An airlock valve has a side plate that comes off for service. Dust must not leak out under it at 5 kPa. Please design the seal for that joint; 150 a year, plus spares.

Both faces are flat, painted steel, 570 mm across. The drum's bore is 494 mm, and the rotor slides through it when the plate is off. Twelve M10 bolts sit on a 540 mm circle, the first 15° above horizontal. Two of them fit closely in the steel and centre the plate. The rotor's side lips are cut for a joint that closes to 1.2 mm. The dust is slightly oily and up to 60 °C warm.

Painted, unmachined faces need something soft that follows them, so this is a flat sheet of NBR, which stands the oil and the heat. At 1.5 mm thick it would have to be squeezed by 20% for the joint to close to 1.2 mm, and the bolts can't do that. Rubber keeps its volume, and dry painted faces grip so thin and wide a sheet that it can hardly spread: 20% would take nearly 70 MPa, and twelve M10 bolts at 25 kN each give about 6 MPa. The joint stays close to 1.5 mm, so the rotor's side lips must be cut for 1.5 mm, which makes them 0.3 mm longer from end to end.

It covers the full face out to 570 mm. The bolts then hold it in place during assembly, and the plate can't tip over an inner edge as they are tightened. The bore is 510 mm, 8 mm back from the drum's edge all round. A bore of 495 mm, half a millimetre back, is too little to keep the rubber out of the rotor's way. The play of the bolts in their holes, 0.5 mm, already uses it up. If oily dust on the faces also lets the rubber slip until the joint does close to 1.2 mm, a ring with that bore, 37.5 mm wide, spreads about 4.7 mm at each edge and stands about 4 mm into the drum, where the turning rotor rubs on it. With the 510 mm bore the ring is 30 mm wide and spreads at most about 4 mm at each edge, with 8 mm to go to the drum's edge, and 9.5 mm of rubber is left inside the holes.

All twelve holes are 11 mm, also at the two close-fitting bolts: centring is the steel's job. The shape is punched in one stroke with a steel-rule die, and the rubber left outside the holes is 9.5 mm wide.

The part in CadQuery (millimetres):

```python
"""Side gasket."""

import cadquery as cq

CLEAR = {6: 6.6, 10: 11, 12: 13.5}  # clearance holes
DRUM_R = 247
RING_D, RING_PCD, RING_HOLES = 570, 540, 12
GASKET_T = 1.5
GASKET_BORE = 2 * DRUM_R + 16  # 8 mm back from the drum's edge, so that squeezed rubber stays clear of the rotor

result = (
    cq.Workplane("XY")
    .circle(RING_D / 2)
    .circle(GASKET_BORE / 2)
    .extrude(GASKET_T)
    .faces(">Z")
    .workplane(origin=(0, 0, GASKET_T))
    .polarArray(RING_PCD / 2, 180 / RING_HOLES, 360, RING_HOLES)
    .hole(CLEAR[10])
)
```
